In a hand riveter this part closes three jaws on the rivet's mandrel and pulls them back. Datum: the shoulder of the pull tube behind it.
- Pull tube: an M14 x 1 spigot reaches 13 mm ahead of the shoulder. An O-ring of 12.5 x 1 mm lies in a 12.6 mm relief in its last 1.5 mm and should be squeezed. Tightening torque is 30 Nm.
- Jaws: 14 mm long, with backs at 12 degrees a side. Shut, their tips measure 6.7 mm across, 38.6 mm ahead of the shoulder. They open by moving up to 7 mm back and need 12.7 mm across.
- A 12.8 mm pusher follows them, down to the spigot.
- A 6 mm nosepiece tail enters from the front.
- A flat floor stops the part 37 mm ahead of the shoulder. All this happens in an 18 mm bore.
- For cleaning, a user unscrews it with a spanner; its front 23 mm are then in the open.
- Pull: 12 kN. Quantity: 10,000 a year.

The wedge governs. At 12 kN, without friction, the jaws put 12,000 / (2π x tan 12°) = 9 kN of hoop force into the wall. If only the 25 mm2 beside the jaws carried it, that would be 360 MPa. I use 42CrMo4, turned, hardened to 45 HRC, and ground in the cone.

The outside is 17.8 mm, to run in the 18 mm bore. The cone opens from 7.4 to 13 mm, which clears the 6 mm tail in front and the pusher behind.

Two flats, 16 mm across, lie from 14 to 22 mm behind the front. That is behind the cone, where they don't thin the wedge's wall, and still in reach of a spanner. The section there carries 12,000 / 107 = 112 MPa.

The thread ends in a 14.2 mm skirt with a small lead-in. It leaves 0.8 mm for the 1 mm O-ring, a squeeze of a fifth.

The part in CadQuery (millimetres):

```python
"""Jaw case. z runs back from its front face; the pull tube's shoulder is at z = 37."""

from math import radians, tan
import cadquery as cq

TAPER = tan(radians(12))
CASE_D, CASE_L, CASE_BORE, CASE_MOUTH, CASE_NOSE = 17.8, 37, 13, 7.4, (13, 4)
CASE_THREAD, CASE_TAP_L = 14, 15  # tightened to 30 Nm, its shoulder stays shut under the pull
CASE_FLATS = (16, 14, 22)  # across, from, to: behind the wedge, and clear of the body with the handles open
CASE_SKIRT = (14.2, 2)
SKIRT_LEAD = 0.25


def turned(profile):
    """A solid of revolution about z from (radius, z) corners."""
    return cq.Workplane("XZ").polyline(profile).close().revolve(360, (0, 0, 0), (0, 1, 0))


def flats(across, z0, z1):
    """What two spanner flats take away."""
    return (
        cq.Workplane("XY", origin=(0, 0, z0))
        .pushPoints([(across, 0), (-across, 0)])
        .rect(across, across * 2)
        .extrude(z1 - z0)
    )


def case_bore():
    """From the rear face to the end of the skirt."""
    r, z = CASE_SKIRT[0] / 2, CASE_L - CASE_SKIRT[1]
    return [(r + SKIRT_LEAD, CASE_L), (r, CASE_L - 2 * SKIRT_LEAD), (r, z)]


cone, tap = (CASE_BORE - CASE_MOUTH) / 2 / TAPER, CASE_L - CASE_TAP_L
result = turned([
    (CASE_MOUTH / 2, 0),
    (CASE_NOSE[0] / 2, 0),
    (CASE_D / 2, CASE_NOSE[1]),
    (CASE_D / 2, CASE_L),
    *case_bore(),
    (CASE_THREAD / 2, CASE_L - CASE_SKIRT[1]),
    (CASE_THREAD / 2, tap),
    (CASE_BORE / 2, tap),
    (CASE_BORE / 2, cone),
]).cut(flats(*CASE_FLATS))
```
